Each track unit of a slope mower hangs on two parallel steel tubes, 80 mm in diameter and 1,040 mm apart, that slide in close chassis bushes; this part joins the end of one tube to the track frame. The frame offers a faced plate with three M16 threads on a 140 mm circle round the tube's axis, one of them straight above it, and the threads may lie up to 1.5 mm off the place that the bushes give the tube. The ground pushes up with 8.9 kN at 239 mm outboard of the plate's face, and with the track drawn in only 23 mm remain between that face and the bush. We need 600 a year, for use in mud.

Two tubes in close bushes leave no freedom, so the joint must give way until it is tightened. The three holes are 20 mm for M16 bolts, which lets the flange float 2 mm each way. The bolts are tightened with the track slid home.

The outline is a triangle with 20 mm corners round the bolts, and an 80.4 mm hole takes the tube for welding. The ground load makes 2.1 kNm at the joint: it presses the top corner on the frame with about 20 kN and pulls the two lower bolts with 10 kN each. That bends the top corner 30 mm away, beside the tube, where it is 81 mm wide. The flange is of S355 steel, which yields at 355 MPa. At 14 mm thickness it stands at 229 MPa; at 10 mm it would yield. It also leaves 9 mm to the bush.

The blank is laser-cut 1 mm thicker and faced square to its tube after welding.

CAD program (build123d, mm):

```python
"""Slide flange."""

import math
from functools import cache
from build123d import *

WELD_GAP = 0.4  # on the diameter of a hole or notch that a tube is welded in
SLIDE_D = 80
FLANGE_T, FLANGE_CIRCLE, FLANGE_HOLE, FLANGE_R = 14, 140, 20, 20  # a slide tube's flange floats 2 each way on its three bolts until they are tightened


def outline(points, holes=(), cutouts=()):
    """A sketch: corners (u, v) or (u, v, radius), less round holes (u, v, d) and further outlines."""
    with BuildSketch() as sketch:
        add(rounded(points))
        if holes or cutouts:
            add([Face(Wire.make_circle(d / 2, Plane((u, v, 0)))) for u, v, d in holes] + [rounded(c) for c in cutouts], mode=Mode.SUBTRACT)
    return sketch.sketch


def turns(points, closed):
    """Each corner of a line of (place, radius) as the start, middle and end of its arc."""
    arcs = []
    for k, (p, r) in enumerate(points):
        if not r or not closed and k in (0, len(points) - 1):
            arcs.append((p, None, p))
            continue
        a, b = (points[k - 1][0] - p).normalized(), (points[(k + 1) % len(points)][0] - p).normalized()
        half = math.radians(a.get_angle(b)) / 2
        arcs.append((p + a * (r / math.tan(half)), p + (a + b).normalized() * (r / math.sin(half) - r), p + b * (r / math.tan(half))))
    return arcs


def line_of(points, closed):
    arcs, edges = turns(points, closed), []
    for k, (start, middle, end) in enumerate(arcs):
        if middle is not None:
            edges.append(Edge.make_three_point_arc(start, middle, end))
        if (closed or k < len(arcs) - 1) and (arcs[(k + 1) % len(arcs)][0] - end).length > 1e-4:
            edges.append(Edge.make_line(end, arcs[(k + 1) % len(arcs)][0]))
    return Wire(edges)


def rounded(points):
    if sum(a[0] * b[1] - a[1] * b[0] for a, b in zip(points, [*points[1:], points[0]])) < 0:
        points = points[::-1]
    return Face(line_of([(Vector(p[0], p[1]), p[2] if len(p) > 2 else 0) for p in points], True))


def ring(centre, circle, count, start=0):
    return [(centre[0] + circle / 2 * math.cos(a), centre[1] + circle / 2 * math.sin(a)) for a in (math.radians(start + 360 * k / count) for k in range(count))]


def sized(places, d):
    return [(*p, d) for p in places]


def plate(points, t, holes=(), cutouts=(), on=Plane.XY, mode=Mode.ADD):
    extrude(on * outline(points, holes, cutouts), amount=t, dir=on.z_dir, mode=mode)


def prism(axis, points, a, b, holes=(), cutouts=(), mode=Mode.ADD):
    """An outline, seen along the axis "x", "y" or "z", extruded from a to b on it."""
    on = {"x": Plane.YZ.offset(min(a, b)), "y": Plane.XZ.offset(-max(a, b)), "z": Plane.XY.offset(min(a, b))}[axis]
    plate(points, abs(b - a), holes, cutouts, on, mode)


def side_plate(points, t, holes=(), cutouts=()):
    """A flat plate that stands lengthwise, from x = 0 to t."""
    with BuildPart() as part:
        prism("x", points, 0, t, holes, cutouts)
    return part.part


FLANGE_RING = ring((0, 0), FLANGE_CIRCLE, 3, 90)


@cache
def make_slide_flange(t=FLANGE_T):
    """Faced square to its tube after welding. Its bolts are tightened with the track slid home, so that both tubes take their places from the bushes."""
    return side_plate(sized(ring((0, 0), FLANGE_CIRCLE + 4 * FLANGE_R, 3, 90), FLANGE_R), t, [(0, 0, SLIDE_D + WELD_GAP), *sized(FLANGE_RING, FLANGE_HOLE)])


result = make_slide_flange()
```
